A site robot's chassis has a main deck and, at each end, a lower deck that carries two wheels. This part joins the two decks round the end of the machine and closes the space between them.

- Datum: machine centre, x toward the end, z up from the lower deck's top.
- The main deck's underside is at z 67.
- The lower deck's edge runs from x 135 to 435 and to y ±320, with 36 mm corner radii. A cross wall ends at x 135.
- A removable skirt's ledge runs 0.5 mm outside that edge.
- Rubber plugs for 13 mm holes go in both long sides, at x 150, z 53.
- Half the machine's weight, 3 kN, comes up from the wheels.
- It meets wet floors and paint splashes.
- 200 a year.

The part has to follow the deck's edge on three sides and fill 67 mm of height. One strip of S235, 4 mm thick and about 1.2 m long, does that without a joint at the corners. It is laser-cut with its two 13 mm plug holes, then rolled at both corners to 36 mm outside, the deck's own radius.

The outer face lies flush with the deck's edge, so the skirt's ledge keeps its 0.5 mm. Both ends stop at x 135, against the cross wall.

Strength is no issue: 3 kN on roughly 1,200 × 4 mm is 0.6 MPa. The 4 mm serves the welds to two thick decks and keeps the strip straight between them. It is coated together with the welded chassis, which also covers the seams.

CAD program (build123d, mm):

```python
"""Band."""

import math
from functools import cache
from types import SimpleNamespace
from build123d import *

HALF_L = 455
HALF_W = 340
DECK_LOW = 407
BAND_IN, BAND_T, BAND_R = 20, 4, 36
BAY = 130  # half the length of the battery bay
BULKHEAD_T = 5
WHEEL_DECK_TOP = 340
BAND_PLUG = SimpleNamespace(x=150, z=393, hole=13)  # z from the floor, like the heights of both decks above
X, Y, Z = Vector(1, 0, 0), Vector(0, 1, 0), Vector(0, 0, 1)
CUT = Mode.SUBTRACT
ON_BASE = (Align.CENTER, Align.CENTER, Align.MIN)


def at(x, y, z, way=Z, across=None):
    """A place whose z looks along way: out of a face, for holes and screws."""
    return Location(Plane((x, y, z), x_dir=across, z_dir=way))


def sunk_by(places, depth):
    return [place * Pos(0, 0, -depth) for place in places]


def outline(corners):
    """A sketch through corners (u, v); a third number rounds the corner, or chamfers it if negative."""
    points, runs = [Vector(c[0], c[1]) for c in corners], []
    for k, (p, corner) in enumerate(zip(points, corners)):
        size = corner[2] if len(corner) > 2 else 0
        a, b = (points[k - 1] - p).normalized(), (points[(k + 1) % len(points)] - p).normalized()
        half = math.radians(a.get_angle(b)) / 2
        leg = size / math.tan(half) if size > 0 else -size
        runs.append((p + a * leg, p + (a + b).normalized() * (size / math.sin(half) - size) if size > 0 else None, p + b * leg))
    with BuildSketch() as sketch:
        with BuildLine():
            for (start, middle, end), following in zip(runs, runs[1:] + runs[:1]):
                if middle is not None:
                    ThreePointArc(start, middle, end)
                elif (end - start).length > 1e-6:
                    Line(start, end)
                if (following[0] - end).length > 1e-6:
                    Line(end, following[0])
        make_face()
    return sketch.sketch


def strip(path, t):
    """The section of a bent sheet: path is one face, with its radii, and the metal lies to its left."""
    points, other = [Vector(c[0], c[1]) for c in path], []
    ways = [(b - a).normalized() for a, b in zip(points, points[1:])]
    for p, corner, a, b in zip(points, path, [ways[0], *ways], [*ways, ways[-1]]):
        q = p + Z.cross(a + b) * (t / (1 + a.dot(b)))
        other.append((q.X, q.Y, corner[2] - math.copysign(t, a.cross(b).Z)) if len(corner) > 2 else (q.X, q.Y))
    return outline([*path, *reversed(other)])


def pad(sketch, axis, start, end, mode=Mode.ADD):
    """Extrudes a sketch drawn in (y, z), (x, z) or (x, y) along X, Y or Z."""
    plane = Plane.YZ if axis is X else Plane.XZ if axis is Y else Plane.XY
    extrude(Location(axis * start) * plane.location * sketch, end - start, dir=axis, mode=mode)


def studs(places, d, length, mode=Mode.ADD):
    with Locations(*places):
        Cylinder(d / 2, length, align=ON_BASE, mode=mode)


def holes(places, d, depth):
    studs(sunk_by(places, depth), d, depth, CUT)


def band_plugs(z0):
    return [at(BAND_PLUG.x, s * (HALF_W - BAND_IN), BAND_PLUG.z - z0, Y * s) for s in (-1, 1)]


@cache
def make_band():
    x, y = HALF_L - BAND_IN, HALF_W - BAND_IN
    with BuildPart() as band:
        pad(strip([(BAY + BULKHEAD_T, -y), (x, -y, BAND_R), (x, y, BAND_R), (BAY + BULKHEAD_T, y)], BAND_T), Z, 0, DECK_LOW - WHEEL_DECK_TOP)
        holes(band_plugs(WHEEL_DECK_TOP), BAND_PLUG.hole, BAND_T)
    return band.part


result = make_band()
```
